Each level axis of the measuring machine needs a stop at both ends. The stop carries a rubber buffer, 20 mm in diameter with an M6 stud, and a magnetic limit switch, 8 mm in diameter with an M8 x 1 thread.

Take the machined face that it stands on, and the slide's centre line, as datums. The end of the slide is a flat vertical face from 30 to 43 mm up. Its magnet lies 36.5 mm up, 11 mm to the left of the centre line as seen from the stop, and the switch must face it. Bellows pass overhead, so stay under 50 mm. The machined face ends 31 mm behind the buffer's seat.

The worst blow is a 58 kg bridge at 300 mm/s with its motor still pushing; allow 1 kN at the buffer. We build 800 a year.

An L does this job, and aluminium angle is already one. So the stop is a 44 mm length of 45 x 30 x 8 angle, sawn, drilled and tapped.

Buffer and switch sit side by side, 11 mm each side of the centre line and 36.5 mm up. That puts the switch opposite the magnet and the buffer against the slide's end face. Both screw into the upright, the switch in M8 x 1, so that its switching point is set by turning it.

The foot points away from the slide, so nothing lies in front of the buffer. The 1 kN bends the upright where it meets the foot: 1,000 x 28.5 / (44 x 8² / 6) = 61 MPa, well under the alloy's yield of some 275 MPa. It also tries to tip the stop over the end of its foot. Two M5 screws, 11 mm from that end, then take 1,000 x 36.5 / 11 = 3.3 kN together, most of it on the one nearer the buffer.

The part in FreeCAD (millimetres):

```python
"""End stop."""

import FreeCAD as App
import Part
from FreeCAD import Vector

Y = Vector(0, 1, 0)
Z = Vector(0, 0, 1)
CLEAR = {3: 3.4, 4: 4.5, 5: 5.5, 6: 6.6, 8: 9, 10: 11, 12: 13.5}  # clearance holes
ANGLE_FOOT = 30
ANGLE_H = 45
ANGLE_T = 8
STOP_L = 44
FOOT_HOLE_Y = 19
STOP_H = 36.5
STOP_PITCH = 22
STOP_HOLES = 28


def about(size, middle=0):
    return middle - size / 2, middle + size / 2


def pegs(points, way, d, length):
    """A cylinder that starts at each point."""
    return [Part.makeCylinder(d / 2, length, Vector(*p), way) for p in points]


ANGLE = [(0, 0), (ANGLE_FOOT, 0), (ANGLE_FOOT, ANGLE_T), (ANGLE_T, ANGLE_T), (ANGLE_T, ANGLE_H), (0, ANGLE_H)]

profile = Part.makePolygon([Vector(-STOP_L / 2, y, z) for y, z in ANGLE + ANGLE[:1]])
part = Part.Face(profile).extrude(Vector(STOP_L, 0, 0))

holes = pegs([(x, FOOT_HOLE_Y, 0) for x in about(STOP_HOLES)], Z, CLEAR[5], ANGLE_T)
holes += pegs([(-STOP_PITCH / 2, 0, STOP_H)], Y, 6, ANGLE_T)
holes += pegs([(STOP_PITCH / 2, 0, STOP_H)], Y, 8, ANGLE_T)  # M8 x 1 for the limit switch

result = part.cut(holes)
Part.show(result)
```
